- Joins a vacuum vessel's level relief pipe to its relief valve, which must stand upright.
- Datum: where the pipe's axis crosses the valve's.
- Pipe: 76.1 x 7 mm, joined gas-tight and for good; its square end lies 32 from the valve's axis.
- Valve: male thread G2, 22 long, throat 46. Its flat collar, 86 across, comes down 75 above the pipe's axis on an O-ring 66 x 4.
- The way to the valve may nowhere be narrower than its throat.
- Vacuum of 0.05 mbar up to 1.47 bar gauge, when the valve opens. Hydrogen, chlorosilane and HCl; cold.
- Quantity: 6 a year.

A tapped elbow would turn the gas upward, but it offers no flat face for the valve's O-ring. I turn a closed pot from 316L bar, 100 across and 130 tall, and let the pipe in from the side.

The top carries the G2 thread, 28 deep for the valve's 22, and round it a groove 3 deep. The ring of 4 is squeezed by 25% when the collar lands on the metal, so the thread only holds and need not seal. It holds little: the gas lifts the valve with 0.147 x π/4 x 74² = 0.63 kN, and the squeezed ring, at about 4 N/mm, with 4 x π x 70 = 0.9 kN, together 1.5 kN.

The pipe's seat is milled flat, 32 from the axis. At the pipe's edges the round pot still reaches 32.4, so a pipe cut square seats all the way round, and needs no saddle. The seat is the floor of a round pocket, up to 18 deep. A pocket of 76.1 would leave the pipe of 76.1 no play to enter, so it is 76.5; at its edges the pot still reaches 32.2.

The inlet is 50 and the bore 57, both wider than the throat of 46. The bore ends 42 under the pipe's axis, over a floor 13 thick.

The model, in build123d:

```python
"""Relief pot."""

from build123d import *

G2 = 59.6
RELIEF_PIPE_D = 76.1
PIPE_PLAY = 0.4  # lets the pipe enter its pocket
POT_D = 100
POT_TOP = 75
POT_SEAT = 32
POT_FOOT = -55
POT_FLOOR = -42
POT_BORE = 57
POT_INLET = 50
POT_THREAD_L = 28
POT_GROOVE = (66, 76.4, 3)
LOW = (Align.CENTER, Align.CENTER, Align.MIN)


def pin(d, at, along, long):
    """A round boss, or the room of a hole."""
    return Solid.make_cylinder(d / 2, long, Plane(at, z_dir=along))


def stepped(*steps, bores=(), chamfers=()):
    """A turned piece: steps and bores are (diameter, from z, to z), chamfers (diameter, z, size)."""
    with BuildPart() as piece:
        for rounds, mode in ((steps, Mode.ADD), (bores, Mode.SUBTRACT)):
            for d, z0, z1 in rounds:
                with Locations((0, 0, z0)):
                    Cylinder(d / 2, z1 - z0, align=LOW, mode=mode)
        for d, z, size in chamfers:
            chamfer(piece.edges().filter_by(GeomType.CIRCLE).sort_by(lambda rim: rim.distance_to((d / 2, 0, z)))[0], size)
    return piece.part


def tube(d, bore, long):
    return stepped((d, 0, long), bores=[(bore, 0, long)])


inner, outer, deep = POT_GROOVE
with BuildPart() as pot:
    add(stepped((POT_D, POT_FOOT, POT_TOP), bores=[(POT_BORE, POT_FLOOR, POT_TOP), (G2, POT_TOP - POT_THREAD_L, POT_TOP)]))
    add([pin(RELIEF_PIPE_D + PIPE_PLAY, (-POT_SEAT, 0, 0), (-1, 0, 0), POT_D), pin(POT_INLET, (0, 0, 0), (-1, 0, 0), POT_D)], mode=Mode.SUBTRACT)
    with Locations((0, 0, POT_TOP - deep)):
        add(tube(outer, inner, deep), mode=Mode.SUBTRACT)

result = pot.part
```
